Under the moving carriage of a sorting gantry hangs this member, which carries the whole front-to-rear axis; we need 20 a year. From the carriage's centre, with y to the rear, it meets four M5 threads on 44 x 70 mm and two 6 mm dowels at x = 21, y = ±20; below it hang a 12 mm rail, 436 mm long, centred on y = 131 with M3 screws every 25 mm, and three drive uprights at y = -140 (M5 at x = ±22, 4 mm pins at ±9), -98 and 357 (M4 at ±14, pins at ±6). Sensor plates at y = -70, 246 and 290 use M3 pairs 22 mm apart at x = 24, each with a sensor screw's tip to clear at x = 21.5, and a circuit board above uses M3 on 29 x 63 mm about y = 215. An earth lug on top takes an M4 thread at x = 8, y = -121. A 0.7 kg head, whose tip hangs 134 mm below, and 162 mm when it picks, runs from y = -40 to 302.

Everything here hangs from one flat face, so I mill a plain bar of 6061-T6, 60 mm wide, 10 mm thick and 506 mm long. It ends flush with the first and last uprights.

Stiffness sets the thickness. With the head fully to the rear, 7 N acts 267 mm beyond the last bolts. The bar alone sags FL³/3EI = 0.13 mm, and its slope shifts the lowered tip by 0.12 mm. At 6 mm thickness both would be more than four times larger.

The rail lies in a channel 1 mm deep and 0.3 mm wider than itself, and is pushed against the left flank, so it needs no alignment jig. The channel runs 5 mm past each rail end for the cutter's radius. The M5 heads sink into the underside. The carriage's dowels slide in with 0.03 mm of play, while the uprights' pins are pressed in. Rail and board threads stay blind.

CAD program (CadQuery, mm):

```python
"""Beam."""

import math
import cadquery as cq

PITCH = {2: 0.4, 2.5: 0.45, 3: 0.5, 4: 0.7, 5: 0.8, 6: 1, 8: 1}  # M8 is fine pitch
CLEARANCE = {2: 2.4, 2.5: 2.9, 3: 3.4, 4: 4.5, 5: 5.5, 6: 6.6}
COUNTERBORE = {3: (6.5, 3.2), 4: (8, 4.4), 5: (10, 5.4)}
DRILL_POINT = 118
LEAD_IN = 0.4
PIN_D = 4
DOWEL_PRESS = 0.02
DOWEL_PLAY = 0.03


def grid(dx, dy, x=0, y=0):
    """The corners of a dx by dy rectangle about x, y."""
    return [(x + i * dx / 2, y + j * dy / 2) for i in (-1, 1) for j in (-1, 1)]


def row(count, pitch, middle=0):
    return [middle + (i - (count - 1) / 2) * pitch for i in range(count)]


RAIL_SEAT, RAIL_SEAT_PLAY, RAIL_SEAT_R = 1, 0.3, 5  # each rail is pushed against the datum flank of its channel, and the play lies at the other
TRIP = 1
MOTOR_PLATE_T = 10
MOTOR_PLATE_FEET = row(2, 44)
MOTOR_PLATE_PINS = row(2, 18)
FEET = row(2, 28)
FOOT_PINS = row(2, 12)
FIXED_AT = 40
FIXED_T = 14
END_T = 8
SENSOR_HOLES = row(2, 19)
Y_RANGE = (-338, 4)  # the head's travel to the front and to the rear of SADDLE_Y
BEAM_W, BEAM_T, BEAM_Y0, Y_END_AT = 60, 10, -145, 498
BEAM_BOLTS = grid(44, 70)
BEAM_DOWELS = [(21, y) for y in row(2, 40)]
DOWEL_D = 6
Y_RAIL_L, Y_RAIL_HOLES, Y_RAIL_PITCH, Y_RAIL_Y = 436, 17, 25, 131
SADDLE_Y = 298
Y_BLOCKS = row(2, 42)
Y_FLAG_W = 16
Y_FLAG_X = 31
Y_SENSORS = [SADDLE_Y + Y_BLOCKS[0] + dy for dy in (Y_RANGE[0] - Y_FLAG_W / 2 - TRIP, -31, Y_RANGE[1] + Y_FLAG_W / 2 + TRIP)]  # limit, home, limit
OUTRIGGER_HOLES = [(-7, y) for y in row(2, 22)]
BOARD_HOLES = grid(63, 29)
BEAM_BOARD_Y = 215
BEAM_EARTH_XY = (8, -121)


def tapped(points, d, depth, z=0, way=1):
    """Cutters for blind threads that start at z and run up (way 1) or down (way -1), with the tap drill three pitches deeper."""
    drill_r = (d - PITCH[d]) / 2
    drill_depth = depth + 3 * PITCH[d]
    tip = drill_depth + drill_r / math.tan(math.radians(DRILL_POINT / 2))
    profile = [(0, 0), (d / 2, 0), (d / 2, depth), (drill_r, depth), (drill_r, drill_depth), (0, tip)]
    cutter = (
        cq.Workplane("XZ")
        .polyline([(r, z + way * h) for r, h in profile])
        .close()
        .revolve(360, (0, 0), (0, 1))
        .val()
    )
    return cq.Workplane("XY").pushPoints(points).eachpoint(lambda loc: cutter.moved(loc))


def drive_feet(end_at):
    """Screw size, distance along the drive and distance across it, of each foot of its three uprights."""
    return [(5, MOTOR_PLATE_T / 2, v) for v in MOTOR_PLATE_FEET] + [(4, u, v) for u in (FIXED_AT + FIXED_T / 2, end_at + END_T / 2) for v in FEET]


def drive_pins(end_at):
    """Distance along the drive and across it, of each dowel of its three uprights."""
    return [(MOTOR_PLATE_T / 2, v) for v in MOTOR_PLATE_PINS] + [(u, v) for u in (FIXED_AT + FIXED_T / 2, end_at + END_T / 2) for v in FOOT_PINS]


def shifted(points, x, y):
    return [(x + u, y + v) for u, v in points]


def make_beam():
    length = Y_END_AT + END_T
    beam = (
        cq.Workplane("XY")
        .moveTo(0, BEAM_Y0 + length / 2)
        .rect(BEAM_W, length)
        .extrude(BEAM_T)
    )

    # counterbored from below
    bore_d, bore_depth = COUNTERBORE[5]
    beam = beam.pushPoints(BEAM_BOLTS).circle(CLEARANCE[5] / 2).cutBlind(BEAM_T)
    beam = beam.pushPoints(BEAM_BOLTS).circle(bore_d / 2).cutBlind(bore_depth)

    for d, u, v in drive_feet(Y_END_AT):
        beam = beam.pushPoints([(v, BEAM_Y0 + u)]).circle(CLEARANCE[d] / 2).cutBlind(BEAM_T)
    beam = beam.pushPoints([BEAM_EARTH_XY]).circle(4 / 2).cutBlind(BEAM_T)
    beam = (
        beam.pushPoints([(Y_FLAG_X + SENSOR_HOLES[0], y) for y in Y_SENSORS])
        .circle(CLEARANCE[4] / 2)
        .cutBlind(BEAM_T)  # room for the sensor screws' tips
    )

    # dowel seats with their lead-ins, from above
    top = cq.Workplane("XY", origin=(0, 0, BEAM_T))
    dowel_d = DOWEL_D + DOWEL_PLAY
    pin_d = PIN_D - DOWEL_PRESS
    beam = (
        beam.copyWorkplane(top)
        .pushPoints(BEAM_DOWELS)
        .cskHole(dowel_d, dowel_d + 2 * LEAD_IN, 90)
        .copyWorkplane(top)
        .pushPoints([(v, BEAM_Y0 + u) for u, v in drive_pins(Y_END_AT)])
        .cskHole(pin_d, pin_d + 2 * LEAD_IN, 90)
    )

    rail_seat = (
        cq.Workplane("XY")
        .box(12 + RAIL_SEAT_PLAY, Y_RAIL_L + 2 * RAIL_SEAT_R, RAIL_SEAT, centered=(True, True, False))
        .edges("|Z")
        .fillet(RAIL_SEAT_R)
        .translate((RAIL_SEAT_PLAY / 2, Y_RAIL_Y, 0))  # datum flank on the left
    )
    rail_holes = [(0, y) for y in row(Y_RAIL_HOLES, Y_RAIL_PITCH, Y_RAIL_Y)]
    sensor_holes = [hole for y in Y_SENSORS for hole in shifted(OUTRIGGER_HOLES, Y_FLAG_X, y)]
    board_holes = [(y, BEAM_BOARD_Y + x) for x, y in BOARD_HOLES]
    return (
        beam.cut(rail_seat)
        .cut(tapped(rail_holes, 3, 5.5, z=RAIL_SEAT))
        .cut(tapped(sensor_holes, 3, 6.5))
        .cut(tapped(board_holes, 3, 6.5, z=BEAM_T, way=-1))
    )


result = make_beam()
```
